A tubular bumper, 37 mm thick, runs round a pool cleaner and is also a place to lift it by. It is split into two U-shaped halves, and each half into an upper and a lower shell; this is the upper one. Take x and y from the machine's centre and heights from the floor. The tube's axis runs at x = 405, y = ±192 and height 161, with 70 mm corners, and each end stops 1.5 mm from the middle. The tube's inner side bulges 8 mm toward the frame at y = 0, and is hollowed by 5 mm at x = 211, beside the hood. On the side, a cover below rises to 145 mm at y = 0. Four 3.5 mm screws at x = 140 and 282, y = ±186 go down through both shells into the frame. Four more at (403, ±60) and (384, ±165) join the shells. Rubber grips are pushed over the ends. A lift puts 75 N on each end. The tube must flood quickly. 6,000 a year are wanted.

Knocks against pool walls call for a tough plastic, so I use PP with a 2.5 mm wall. The shell is half a tube, drawn straight up from its seam; one mould makes both halves of the bumper, since the second is the first turned round.

A flat seam would put the tube's underside at 142.5 mm, below the top of the side cover. The seam therefore rises by 6 mm at the middle of the side, which leaves 3.5 mm.

The end load works on a lever: 75 N x 282 / 142 = 149 N at the nearer frame screw. Each screw has a boss, 11.2 mm across at the seam, with a well that narrows from 7.8 mm at the top to 7.5 mm at its foot. The head sits there, 3 mm above the seam, so that the screw clamps both shells together. A 3.5 mm pan head may measure 7.0 mm, so a well 0.5 mm narrower would leave it no play, and the head could jam before it clamps. Round the well, the boss has a wall of 1.9 mm.

Water enters from below, and air needs a way out at the top. A slit in the side of each well, 3.2 mm wide at its foot, provides it, shaped by a tapered blade of the core that meets the well's pin. No slide is needed. At the middle of the side, where the seam is highest, the roof lies about 3 mm above the nearest slits; some 4 cm³ of air stays there, which lifts with only 0.04 N and does no harm.

The model, in CadQuery:

```python
"""Bumper top."""

import math
import cadquery as cq

BODY_X = 211  # middle between the frame screws, from the machine's centre
DRAFT, SHUT_OFF = 0.6, 3  # degrees, on all mouldings, and on edges where a mould's halves shut on each other
CLEAR = {4.2: 4.6, 3.5: 3.9, 2.9: 3.3}
SIGNS = (1, -1)
WALL = 3
BUMPER_X = 405
BUMPER_Y = 192
BUMPER_D = 37
BUMPER_R = 70
BUMPER_WALL, BUMPER_RISE, BUMPER_LEDGE, BUMPER_SCOOP = 2.5, 6, 8, 5
BUMPER_MOUNTS = [(BODY_X + s * 71, t * 186) for s in SIGNS for t in SIGNS]
BUMPER_TIES = [(x, t * y) for x, y in ((403, 60), (384, 165)) for t in SIGNS]
BUMPER_VENT = 3.2
GRIP_RIB = 3


def slope(degrees):
    return math.tan(math.radians(degrees))


def peg(d, start, end, draft=DRAFT):
    """A round boss or core pin, d across at its start, that narrows toward its end."""
    start = cq.Vector(*start)
    way = cq.Vector(*end) - start
    if not draft:
        return cq.Solid.makeCylinder(d / 2, way.Length, start, way)
    return cq.Solid.makeCone(d / 2, d / 2 - way.Length * slope(draft), way.Length, start, way)


def arch(half, high, n, lean, base=0.0):
    """A half section in the YZ plane. n: 2 is an ellipse, 4 nearly square; its flanks lean in by lean degrees."""
    lean = min(slope(lean) * high, 0.6 * half)
    turns = [k * math.pi / 400 for k in range(401)]
    rise = [math.sin(t) ** (2 / n) if 0 < k < 400 else 0 for k, t in enumerate(turns)]
    fine = [
        cq.Vector(0, (half - lean * r) * math.copysign(abs(math.cos(t)) ** (2 / n), math.cos(t)), base + high * r)
        for t, r in zip(turns, rise)
    ]
    run = [0]
    for a, b in zip(fine, fine[1:]):
        run.append(run[-1] + (b - a).Length)
    points, i = [fine[0]], 0
    for k in range(1, 12):
        s = run[-1] * k / 12
        while run[i + 1] <= s:
            i += 1
        points.append(fine[i] + (fine[i + 1] - fine[i]) * ((s - run[i]) / (run[i + 1] - run[i])))
    points.append(fine[-1])
    ways = [cq.Vector(0, -lean, way * high).normalized() * (run[-1] / 12) for way in (1, -1)]
    curve = cq.Edge.makeSpline(points, tangents=ways, parameters=list(range(13)), scale=False)
    return cq.Wire.assembleEdges([curve, cq.Edge.makeLine(fine[-1], fine[0])])


def bump(at, half):
    return math.cos(math.pi / 2 * at / half) ** 2 if abs(at) < half else 0.0


def bumper_height(y):
    """The seam rises over the side cover's hump."""
    return BUMPER_RISE * bump(y, BUMPER_Y - BUMPER_R)


def bumper_station(s):
    """Place, outward direction and extra inner width, s along the bumper from the middle of its side."""
    side, corner = BUMPER_Y - BUMPER_R, BUMPER_R * math.pi / 2
    turn = min(max(abs(s) - side, 0), corner) / BUMPER_R
    x = BUMPER_X - BUMPER_R * (1 - math.cos(turn)) - max(abs(s) - side - corner, 0)
    y = math.copysign(min(abs(s), side) + BUMPER_R * math.sin(turn), s)
    extra = BUMPER_LEDGE * bump(s, side) - BUMPER_SCOOP * bump(x - BODY_X, 60)
    return cq.Vector(x, y, bumper_height(y)), cq.Vector(math.cos(turn), math.copysign(math.sin(turn), s), 0), extra


def bumper_body(inset=0.0, beyond=1, count=61):
    """With an inset, the room in it, which runs on beyond its ends."""
    half = BUMPER_Y + BUMPER_X - BUMPER_R * (2 - math.pi / 2) - GRIP_RIB / 2 + beyond * bool(inset)
    past = 1 if inset else -0.04
    sections = []
    for k in range(count):
        at, out, extra = bumper_station(half * (2 * k / (count - 1) - 1))
        plane = cq.Plane(at - out * (extra / 2), out.cross(cq.Vector(0, 0, 1)), cq.Vector(0, 0, 1))
        section = arch((BUMPER_D + extra) / 2 - inset, BUMPER_D / 2 - inset + past, 2.05, 1.5, -past)
        sections.append(section.moved(cq.Location(plane)))
    return cq.Solid.makeLoft(sections)


def bumper_slit(x, y):
    """The vent in a screw's well; it narrows upward."""
    return (
        cq.Workplane("XY", origin=(x, y + math.copysign(5.1, y), bumper_height(y)))
        .rect(BUMPER_VENT, 5)
        .extrude(BUMPER_D / 2, taper=SHUT_OFF)
    )


def bumper_shell(d):
    """A shell with its screw bosses, which are slit; z = 0 is the seam at the front."""
    bosses = cq.Workplane("XY")
    for x, y in BUMPER_MOUNTS + BUMPER_TIES:
        boss = cq.Workplane(obj=peg(d, (x, y, BUMPER_D), (x, y, bumper_height(y))))
        bosses = bosses.union(boss.cut(bumper_slit(x, y)))
    bosses = bosses.intersect(bumper_body(BUMPER_WALL / 2))
    return cq.Workplane(obj=bumper_body()).cut(bumper_body(BUMPER_WALL)).union(bosses)


top = bumper_shell(12)
for x, y in BUMPER_MOUNTS + BUMPER_TIES:
    top = top.cut(peg(8.2, (x, y, BUMPER_D), (x, y, bumper_height(y) + WALL)))  # draft leaves 7.5 at the well's foot, for heads of up to 7.0
    top = top.cut(peg(CLEAR[3.5], (x, y, -1), (x, y, BUMPER_D), 0))

result = top
```
